At each end of a servo motor's rotor sits a ring from which metal is drilled to balance it, and which also keeps the rotor's sheet packs from creeping along the shaft. It sits on a steel seat of 36.05 mm, in the 4 mm between a shaft collar and the packs at the front and on the last 4 mm of the seat at the rear, where only its own grip holds it. Permanent magnets end right beside it, from 28.5 to 35.5 mm off the axis, and their flux must not be shorted; the rotor later passes through a 74 mm bore, turns at up to 4,000 rpm and may reach 130 °C. The yearly need is 12,000.

Steel beside the magnets' ends would short their flux, so the ring is brass C260. It is also dense, which lets small drillings correct the balance. The outside is 71 mm, level with the magnets and 1.5 mm clear of the 74 mm bore, and the ring fills the 4 mm available.

Brass grows more than steel: 36 × 8×10⁻⁶ × 110 K = 0.03 mm by 130 °C. An ordinary press fit could let go, so the bore is 35.96 H7, nominally 0.09 mm tight and at least 0.065 mm on a seat of exact size. That leaves about 0.03 mm when hot. At 200 °C the bore has grown by 0.13 mm and drops over the cold shaft.

The ring is blanked from strip and tumbled. A press can't hold H7 in 4 mm brass, so the bore is then turned.

The part in build123d (millimetres):

```python
"""Balance plate."""

from build123d import *

SHRINK = 0.09
CORE_PRESS = 0.05
CORE_SEAT = 36
BALANCE_D, BALANCE_T = 71, 4
BALANCE_BORE = CORE_SEAT + CORE_PRESS - SHRINK  # shrunk on at 200 C, so that the brass stays tight on a hot rotor


def ring_section(bore, outside, width, edge=0.0, z=0.0):
    """The half section of a ring that stands on z, with chamfered edges."""
    with BuildSketch(Plane.XZ) as sketch:
        with Locations((bore / 2, z)):
            Rectangle((outside - bore) / 2, width, align=Align.MIN)
        if edge:
            chamfer(sketch.vertices(), edge)
    return sketch.sketch


bore = BALANCE_BORE
outside = BALANCE_D
width = BALANCE_T
edge = 0.0

with BuildPart() as ring:
    revolve(ring_section(bore, outside, width, edge), Axis.Z)

result = ring.part
```
